- Closes a battery latch from below and keeps its pawls and spring in place, under the belly of a drone.
- Datum: midway between the two pawl pivots; y is negative forward.
- Pivots at x ±16: bushes 5.94 mm outside and 3 mm high, which M3 cap screws clamp against the belly. Each takes 45 N in a hard knock.
- The pawls are 2.8 mm thick and turn in the 3 mm between belly and cover.
- One compression spring, 4.2 mm outside and 18 mm long, lies across at y -8 and pushes the pawls' tails apart with 10 N. It mustn't buckle or fall out.
- A 3 mm block fills the front; an M3 screw at (0, -26) goes through it, and its head must not stand proud.
- The belly ends at y -33. Behind the latch, at y 7, is a stop that a finger must reach.
- 300 a year, outdoors.

The spring is thicker than the space it lies in: 4.2 mm against 3 mm. I sink a seat 4.4 mm wide and 0.9 mm deep into the inner face, which guides the spring along its whole length. The last 0.3 mm or so dips into a slot through the seat's floor. That slot is 3 mm wide, so the spring can't drop out. Seat and slot are 20.4 mm long for the 18 mm spring.

The cover is 3 mm phenolic laminate, so 2.1 mm remains under the seat. Two ears reach 4.3 mm behind the pivots and back the bushes. Between them the edge steps forward to y -2, which leaves 9 mm for a finger ahead of the stop.

The pivot holes are plain 3.4 mm, as cap heads clamp there. The front hole is countersunk. It is routed with the inner face up, for outline, slot and seat together, then turned over for the one countersink.

The part in OpenSCAD (millimetres):

```openscad
/*
Latch cover. Its seat guides the spring along its whole length, against the belly; the slot under it is too narrow to let the spring out.

The origin lies 66 behind the midpoint between the pawl pivots, on the outer face; the inner face, toward the belly, is at z = 3.
*/

$fn = 96;
eps = 0.01;

SIDES = [1, -1];
M3_CLEAR = 3.4;
M3_SINK = 6.8;  // ISO 10642
PAWL_PIVOT = [16, -66];
LATCH_SCREW_Y = -92;
LATCH_COVER_T = 3;
LATCH_FRONT = [[7, -98, 3], [10, -88, 4], [23, -81, 2]];
SPRING_Y = -74;
SPRING_D = 4.2;
SPRING_FITTED = 18;
SPRING_SLOT_LENGTH = SPRING_FITTED + 2.4;
SPRING_SLOT_W = 3;
SPRING_SLOT_R = 1.2;
SPRING_SEAT_W = SPRING_D + 0.2;  // in the latch cover's inner face
SPRING_SEAT_DEPTH = 0.9;

function xy(corner) = [corner[0], corner[1]];
function unit(v) = v / norm(v);

// The arc that rounds the corner p, between its neighbours a and b.
function rounded_corner(a, p, b, radius) =
    let (
        u = unit(a - p),
        v = unit(b - p),
        inward = unit(u + v),
        half_angle = acos(u * v) / 2,
        centre = p + inward * radius / sin(half_angle),
        middle = atan2(-inward[1], -inward[0]),
        sweep = sign(cross(p - a, b - p)) * (180 - 2 * half_angle),
        steps = ceil($fn * abs(sweep) / 360)
    )
    [for (i = [0:steps])
        let (angle = middle + sweep * (i / steps - 0.5))
        centre + radius * [cos(angle), sin(angle)]];

// A polygon through [x, y, corner radius].
module outline(corners) {
    n = len(corners);
    polygon([
        for (i = [0:n - 1])
            each rounded_corner(
                xy(corners[(i + n - 1) % n]),
                xy(corners[i]),
                xy(corners[(i + 1) % n]),
                corners[i][2]
            )
    ]);
}

// The corners of a whole outline, from those on its +x side.
function symmetric(half) = [
    each half,
    for (i = [len(half) - 1:-1:0]) [-half[i][0], half[i][1], half[i][2]]
];

module rounded_rectangle(length, width, radius) {
    offset(r = radius)
        square([length - 2 * radius, width - 2 * radius], center = true);
}

module spring_seat() {
    translate([0, SPRING_Y])
        rounded_rectangle(SPRING_SLOT_LENGTH, SPRING_SEAT_W, SPRING_SLOT_R);
}

module countersunk_hole() {
    translate([0, 0, -eps]) {
        cylinder(h = LATCH_COVER_T + 2 * eps, d = M3_CLEAR);
        cylinder(h = M3_SINK / 2 + eps, r1 = M3_SINK / 2 + eps, r2 = 0);
    }
}

x = PAWL_PIVOT[0];
y = PAWL_PIVOT[1];

difference() {
    linear_extrude(LATCH_COVER_T)
        difference() {
            outline(symmetric([
                each LATCH_FRONT,
                [LATCH_FRONT[2][0], y - 2, 2],
                [x + 3.5, y + 4.3, 2],
                [x - 3.5, y + 4.3, 2],
                [x - 7, y - 2, 2]
            ]));
            translate([0, SPRING_Y])
                rounded_rectangle(SPRING_SLOT_LENGTH, SPRING_SLOT_W, SPRING_SLOT_R);
            for (side = SIDES)
                translate([side * x, y])
                    circle(d = M3_CLEAR);
        }
    translate([0, 0, LATCH_COVER_T - SPRING_SEAT_DEPTH])
        linear_extrude(SPRING_SEAT_DEPTH + eps)
            spring_seat();
    translate([0, LATCH_SCREW_Y, 0])
        countersunk_hole();
}
```
